A small gearmotor opens the weighing bucket through a cam; hold it, and two sensors, on the scale's shelf. 2,000 a year, dry.

Datum: motor axis and motor face; heights from the shelf's top. Seen from the front:

- Axis 69 up. The motor, 37 mm in diameter, lies behind, with a 12 mm pilot forward and four M3 threads on a 31 mm circle, at 45° to upright.
- Sensors in front, one M3 screw each from the front, 47 from the axis, at 100° and 232° anticlockwise from the right.
- Shelf screws, M4 from below: 19.4 left and 13.6 right, 12 behind the motor face. Here the shelf ends 28.4 left.

Keep off the weighing carrier, which starts 30.6 right, the side frame 52 left, and the deck 133 up.

At stall the cam pushes with 61 N, 24 in front of the motor face.

An upright plate with one foot does the job, in 2 mm galvanised steel, laser cut and bent once. At stall, 61 N acts 23 mm in front of the plate's middle: 1.4 N m. Over the 51 mm wide bend that is about 41 MPa.

The foot turns back under the motor, 22 mm deep, where the shelf's screws come up. The plate stops 23.6 mm right of the axis, 7 mm short of the carrier, so it can never disturb the weighing.

On the left the shelf ends early, but the lower sensor sits further out. So the plate is narrow at the foot and steps out to 40 mm left of the axis higher up. It ends 124 mm above the shelf, under the deck.

The motor's pilot centres in a 12.2 mm hole, with four 3.4 mm holes for its screws. Foot and sensor screws end in pressed-in nuts, since this sheet is too thin for threads.

The part in CadQuery (millimetres):

```python
"""Motor bracket. The front faces -Y. The motor's axis is at x = -83.6, z = 244, its face at y = 2, and the shelf's top at z = 175."""

import cadquery as cq
from math import cos, radians, sin


def polar(centre, radius, angle):
    return centre[0] + radius * cos(radians(angle)), centre[1] + radius * sin(radians(angle))


SHEET = 2
SHELF_TOP = 175
MODULE = 1.5
SECTOR_TEETH = 56
PIVOT_X = MODULE * SECTOR_TEETH / 2
PIVOT_Z = 268
CAM_AT = polar((-PIVOT_X, PIVOT_Z), 48, 210)
SENSOR_ANGLES = (100, 232)
CLINCH_HOLE = {"M3": 4.2, "M4": 5.4}

left, foot, right, low, high = -124, -111, -60, SHELF_TOP + 2 * SHEET, 299

plate = (
    cq.Workplane("XZ")
    .polyline([(foot, low), (right, low), (right, high), (left, high), (left, low + 17), (foot, low + 8)])
    .close()
    .extrude(-SHEET)
    .edges("|Y and >Z")
    .fillet(5)
)

# A bend of one thickness' radius and its leg
bend = (2 * SHEET, low)
flange = (
    cq.Workplane("YZ", origin=(foot, 0, 0))
    .moveTo(0, low)
    .threePointArc(polar(bend, 2 * SHEET, 225), (2 * SHEET, SHELF_TOP))
    .lineTo(22, SHELF_TOP)
    .lineTo(22, SHELF_TOP + SHEET)
    .lineTo(2 * SHEET, SHELF_TOP + SHEET)
    .threePointArc(polar(bend, SHEET, 225), (SHEET, low))
    .close()
    .extrude(right - foot)
)

bracket = (
    plate.union(flange)
    # Motor: its boss and screws
    .copyWorkplane(cq.Workplane("XZ"))
    .pushPoints([CAM_AT])
    .circle(12.2 / 2)
    .cutBlind(-SHEET)
    .pushPoints([polar(CAM_AT, 15.5, a) for a in (45, 135, 225, 315)])
    .circle(3.4 / 2)
    .cutBlind(-SHEET)
    # Self-clinching nuts of the sensor screws
    .pushPoints([polar(CAM_AT, 47, a) for a in SENSOR_ANGLES])
    .circle(CLINCH_HOLE["M3"] / 2)
    .cutBlind(-SHEET)
    # Self-clinching nuts of the motor bracket screws
    .copyWorkplane(cq.Workplane("XY", origin=(0, 0, SHELF_TOP)))
    .pushPoints([(x, 14) for x in (-103, -70)])
    .circle(CLINCH_HOLE["M4"] / 2)
    .cutBlind(SHEET)
)

result = bracket
```
